A quadcopter's XT60 battery socket tilts between two brackets; this is the left one. Datum: the socket's axis at the underside of its 2 mm cover plate; x outboard, y rearward, z up along the socket. Sizes in mm.

- The socket's body reaches x = 7.8. Its round-ended ear is 8.1 wide and 3 thick, and reaches x = 13.5. An M2.5 screw at x = 10.25 passes from the cover into a nut in the ear.
- A post's flat face stands at x = 12.5, with two M2 threads. The upper, at (y −6, z −13.3), is the pivot. The lower is 8 vertically below it, whatever the socket's lean.
- The lean is set by hand from 6° to 38°, with positive stops.
- Inboard of x = 12.5, nothing may hang below z = −7.7, or it hits the post.
- Unplugging pulls 25 N on each bracket along the socket's axis.
- Propellers pass outboard of x = 20.
- 800 a year.

The bracket has to grip the ear at the top and clamp flat to the post below, so it is an angled piece, milled from aluminium 6061-T6 plate.

The lower part is a 2.5 mm plate against the post. It has a 2.2 mm pivot hole and a 2.2 mm arc slot of 8 mm radius round it. The slot's ends meet the lower screw at 6° and 38°, so they are the stops. If the clamping slips under the pull, 25 N × 6 mm / 8 mm = 19 N comes on a slot end, which is little.

The head is 5.5 mm deep and reaches inboard over the post. A pocket 8.5 mm wide and 3.2 mm high takes the ear, under a 1.5 mm lip that holds it against the pull. The lip has a 3.4 mm notch, open inboard, for the cover's screw, so the bracket can settle against a post that stands further outboard. To one further inboard it can follow only 0.1 mm before the notch's end, at x = 11.6, meets the screw. A teardrop window lightens the plate.

The model, in build123d:

```python
"""Left tail bracket."""

import math
from build123d import *

EDGE = 0.3  # chamfer round the outer face
M2 = 2
M2_5_CLEAR = 2.7
M2_CLEAR = 2.2
POST_AT = (9.5, 70.5)
POST_R = 3
TAIL_LEAN = 18
TAIL_RANGE = (-20, 12)  # back, forward
PIVOT_IN_TAIL = (-6, -13.3)
TAIL_SLOT_R = 8
BRACKET_X = POST_AT[0] + POST_R  # inner face
BRACKET_T = 2.5
BRACKET_SHOULDER = 1  # radius along the top of the outer face
BRACKET_HEAD = (10.2, 5.5)  # inner face and depth of the block
BRACKET_LIP = (8, 1.5)  # inner face and thickness
LIP_NOTCH = 3.4  # for the cap screw, open inward, so that the brackets settle to the posts' spacing
BRACKET_BLEND = 2
BRACKET_OUTLINE = [(-5.4, 0, 0.5), (6.8, 0, 2), (6.8, -11.2, 3), (1.6, -14.7, 4), (1, -23, 2.5), (-9, -25.6, 2.5), (-9, -12, 2), (-5.2, -7.3, 3)]
BRACKET_WINDOW = [((1.2, -8), 2.1), ((-2.3, -12.5), 1.05)]  # the two ends of a teardrop
EAR_POCKET = (8.5, 3.2)  # diameter and height of the round-ended pocket for the plug's ear
XT60_BODY = (15.6, 8.1, 9)  # the last is the depth under the cap
XT60_EARS = 20.5
XT60_FLANGE = 27  # over its round ears
BELOW = (Align.CENTER, Align.CENTER, Align.MAX)


def outline(corners):
    """A face with rounded corners."""
    with BuildSketch() as shape:
        with BuildLine():
            FilletPolyline([c[:2] for c in corners], radius=[c[2] for c in corners], close=True)
        make_face()
    face = shape.face()
    return face if face.normal_at().Z > 0 else -face


EAR_X = (XT60_FLANGE - XT60_BODY[1]) / 2  # centre of an ear's round end


def teardrop(big, small):
    (a, ra), (b, rb) = [(Vector(at), r) for at, r in (big, small)]
    turn = math.degrees(math.acos((ra - rb) / (b - a).length))
    sides = [(b - a).normalized().rotate(Axis.Z, s * turn) for s in (1, -1)]
    with BuildSketch() as drop:
        for at, r in ((a, ra), (b, rb)):
            with Locations(at):
                Circle(r)
        Polygon(a + sides[0] * ra, a + sides[1] * ra, b + sides[1] * rb, b + sides[0] * rb, align=None)
    return drop.sketch


(head_x, head_h), (lip_x, lip_t) = BRACKET_HEAD, BRACKET_LIP
outer, low = BRACKET_X + BRACKET_T, min(c[1] for c in BRACKET_OUTLINE)
# The slot's ends meet the clamp screw at the two ends of the tilt.
spare = math.degrees((M2_CLEAR - M2) / 2 / TAIL_SLOT_R)
with BuildPart() as bracket:
    with BuildSketch(Plane.YZ.offset(lip_x)):
        add(outline(BRACKET_OUTLINE))
    extrude(amount=outer - lip_x)
    chamfer(bracket.edges().group_by(Axis.X)[-1], EDGE)
    with BuildSketch(Plane.XZ):
        add(outline([(lip_x, -lip_t, 0), (head_x, -lip_t, 0), (head_x, -head_h, 0), (BRACKET_X, -head_h, BRACKET_BLEND), (BRACKET_X, low, 0), (lip_x, low, 0)]))
    extrude(amount=outer, both=True, mode=Mode.SUBTRACT)
    with BuildSketch(Plane.XZ):
        with Locations((outer - BRACKET_SHOULDER, -BRACKET_SHOULDER)):
            Rectangle(2 * BRACKET_SHOULDER, 2 * BRACKET_SHOULDER, align=Align.MIN)
            Circle(BRACKET_SHOULDER, mode=Mode.SUBTRACT)
    extrude(amount=outer, both=True, mode=Mode.SUBTRACT)
    with BuildSketch(Plane.XY.offset(-lip_t)):
        SlotCenterToCenter(2 * EAR_X, EAR_POCKET[0])
    extrude(amount=-EAR_POCKET[1], mode=Mode.SUBTRACT)
    with BuildSketch(Plane.YZ):
        add(teardrop(*BRACKET_WINDOW))
        with Locations(PIVOT_IN_TAIL):
            Circle(M2_CLEAR / 2)
        SlotArc(Edge.make_circle(TAIL_SLOT_R, Plane(PIVOT_IN_TAIL), TAIL_LEAN - 90 - TAIL_RANGE[1] + spare, TAIL_LEAN - 90 - TAIL_RANGE[0] - spare), M2_CLEAR)
    extrude(amount=outer, mode=Mode.SUBTRACT)
    Box(XT60_EARS + M2_5_CLEAR, LIP_NOTCH, lip_t, align=BELOW, mode=Mode.SUBTRACT)

result = bracket.part
```
